- Bed of a ball screw slide: carries two guide rails and ties the two end plates together. 3,000 a year.
- Datum: x = 0 at the middle rail screw, y = 0 on the centre line, z = 0 on the mounting face.
- Rails: 15 wide, 276 long, centred at y = ±38, undersides at z = 11. M4 screws at x = 0, ±60, ±120 reach 6.3 deep. The rails must be parallel.
- End plates at x = −141 and x = 159, each with two 5 mm dowels standing out 6 at y = ±20, z = 6. M5 screws at z = 6 reach 11.5 deep: y = ±12, ±36 at −141; y = 0, ±10 at 159.
- Two brace blocks, 15 (x) by 23 (y), on z = 11 at x = 151.5, y = ±34.5; each takes two M5 from below, 12 apart in y.
- Stall thrust 2.26 kN tips the plates outward, at z = 36 on the one at x = 159 and at about z = 41 on the other.
- Bolts to a flat plate with M5, from above only; must also take locating dowels.

The section is nearly the same from end to end, so I extrude it in 6063-T6, saw it, mill the seats and ends, and anodise it. It is 92 wide, which covers the rails' outer flanks at 45.5.

The middle stands 1 mm proud between y = ±30.5. Its edges are the shoulders the rails are pushed against, which makes them parallel. It stops at x = 143.5, just short of the brace blocks.

Eight M5 holes lie between the rails at y = ±25, counterbored 5.5 deep so the heads sink. Two 6 mm dowel holes in the underside, 240 apart on the centre line, set the travel direction.

The thrust bends the motor end of the base by 2,260 × 30 = 68 N m. The weakest section is the row of four brace-screw counterbores, where 56 mm of width is left beside them: about 60 MPa, low for this alloy.

The corners of the motor end are cut back 1.5, so the plate bears in the middle, under the screw.

CAD program (build123d, mm):

```python
"""Base."""

import math
from build123d import *

PITCH = {2: 0.4, 3: 0.5, 4: 0.7, 5: 0.8, 6: 1.0}
CLEARANCE = {3: 3.4, 4: 4.5, 5: 5.5}
COUNTERBORE = {3: 6, 4: 8, 5: 9}
RUN_OUT = 2.5  # pitches of tap drill under a blind thread
LEAD_IN = 0.5  # chamfer at a bore's mouth if none is given; every bore here gives its own
EDGE = 0.4  # edge break
REAM_STOCK, REAM_RUN_OUT = 0.2, 0.6  # a reamed hole is drilled so much smaller and deeper
PIN_D = 5
PIN_OUT = 6
PIN_SLIP_D = PIN_D + 0.02
PIN_DEPTH = PIN_OUT + 0.5
WIDTH = 92
SEAT_Z = 11  # rail seats
FAR_X = -141  # inner face of the far plate
MOTOR_X = 159  # inner face of the motor plate
RAIL_Y = 38
SIDES = (-1, 1)
RAIL_W = 15
RAIL_PITCH = 60
RAIL_SCREW_X = [RAIL_PITCH * i for i in range(-2, 3)]
BASE_H = SEAT_Z + 1  # the middle stands proud as a shoulder for the rails
BASE_EASE = 1.5  # the corners of the motor end are cut back, so that the plate bears in the middle, under the screw
RAIL_THREAD = 7.5
SHOULDER_Y = RAIL_Y - RAIL_W / 2
BASE_OUTLINE = [(FAR_X, WIDTH / 2), (MOTOR_X - BASE_EASE, WIDTH / 2), (MOTOR_X, SHOULDER_Y),
                (MOTOR_X, -SHOULDER_Y), (MOTOR_X - BASE_EASE, -WIDTH / 2), (FAR_X, -WIDTH / 2)]
MOUNT_Y, MOUNT_CBORE_DEPTH = 25, 5.5  # M5 from above, between the rails
MOUNT_HOLES = [(RAIL_PITCH * (i + 0.5), s * MOUNT_Y) for i in range(-2, 2) for s in SIDES]
SETTING_HOLES = [(s * 2 * RAIL_PITCH, 0) for s in SIDES]  # dowel holes in the underside, in line with the travel
END_SCREW_Z, END_THREAD = BASE_H / 2, 13  # each plate is screwed to an end of the base, on two dowels
FAR_SCREWS = [(y, END_SCREW_Z) for y in (-36, -12, 12, 36)]
MOTOR_SCREWS = [(y, END_SCREW_Z) for y in (-10, 0, 10)]
END_PINS = [(s * 20, END_SCREW_Z) for s in SIDES]
FOOT = 15
FOOT_Y = 34.5
FOOT_X = MOTOR_X - FOOT / 2
FOOT_PITCH = 12
FOOT_CBORE_DEPTH = 5.2
FOOT_HOLES = [(FOOT_X, s * FOOT_Y + t * FOOT_PITCH / 2) for s in SIDES for t in SIDES]
SHOULDER_END_X = MOTOR_X - FOOT - 0.5  # clear of the foot blocks
DOWEL_D, DOWEL_DEPTH = 6, 6
DOWN = (Align.CENTER, Align.CENTER, Align.MAX)


def slope(degrees):
    return math.tan(math.radians(degrees))


def facing(way, *points):
    """Places on a face whose outward direction is way."""
    return [Plane(origin=point, z_dir=way).location for point in points]


def hole(diameter, depth):
    Cylinder(diameter / 2, depth, align=DOWN, mode=Mode.SUBTRACT)


def seat(diameter, depth, lead_in=LEAD_IN):
    """A bore with a chamfered mouth."""
    hole(diameter, depth)
    Cone(diameter / 2, diameter / 2 + lead_in, lead_in, align=DOWN, mode=Mode.SUBTRACT)


def drill_point(diameter, depth, angle):
    with Locations((0, 0, -depth)):
        Cone(0, diameter / 2, diameter / 2 / slope(angle / 2), align=DOWN, mode=Mode.SUBTRACT)


def tapped_hole(size, depth, blind=True):
    seat(size, depth, EDGE / 2)
    if blind:
        hole(size - PITCH[size], depth + RUN_OUT * PITCH[size])


def dowel_hole(diameter, depth):
    """Blind and reamed."""
    seat(diameter, depth, EDGE)
    hole(round(diameter - REAM_STOCK, 1), depth + REAM_RUN_OUT)


def screw_hole(size, depth, head_depth, head_d=None):
    hole(CLEARANCE[size], depth)
    hole(head_d or COUNTERBORE[size], head_depth)


with BuildPart() as base:
    with BuildSketch():
        Polygon(*BASE_OUTLINE[::-1], align=None)
    extrude(amount=SEAT_Z)
    with BuildSketch(Plane.YZ.offset(FAR_X)):
        Rectangle(2 * SHOULDER_Y, BASE_H, align=(Align.CENTER, Align.MIN))
    extrude(amount=SHOULDER_END_X - FAR_X)
    with Locations(*[(x, s * RAIL_Y, SEAT_Z) for x in RAIL_SCREW_X for s in SIDES]):
        tapped_hole(4, RAIL_THREAD)
    with Locations(*[(x, y, BASE_H) for x, y in MOUNT_HOLES]):
        screw_hole(5, BASE_H, MOUNT_CBORE_DEPTH)
    with Locations(*facing((0, 0, -1), *[(x, y, 0) for x, y in SETTING_HOLES])):
        dowel_hole(DOWEL_D, DOWEL_DEPTH)  # H7 for ISO 2338 dowels
    with Locations(*facing((0, 0, -1), *[(x, y, 0) for x, y in FOOT_HOLES])):
        screw_hole(5, SEAT_Z, FOOT_CBORE_DEPTH)
    for out, x, screws in ((-1, FAR_X, FAR_SCREWS), (1, MOTOR_X, MOTOR_SCREWS)):
        with Locations(*facing((out, 0, 0), *[(x, y, z) for y, z in screws])):
            tapped_hole(5, END_THREAD)
        with Locations(*facing((out, 0, 0), *[(x, y, z) for y, z in END_PINS])):
            seat(PIN_SLIP_D, PIN_DEPTH, EDGE)
            drill_point(PIN_D - REAM_STOCK, PIN_DEPTH, 118)

result = base.part
```
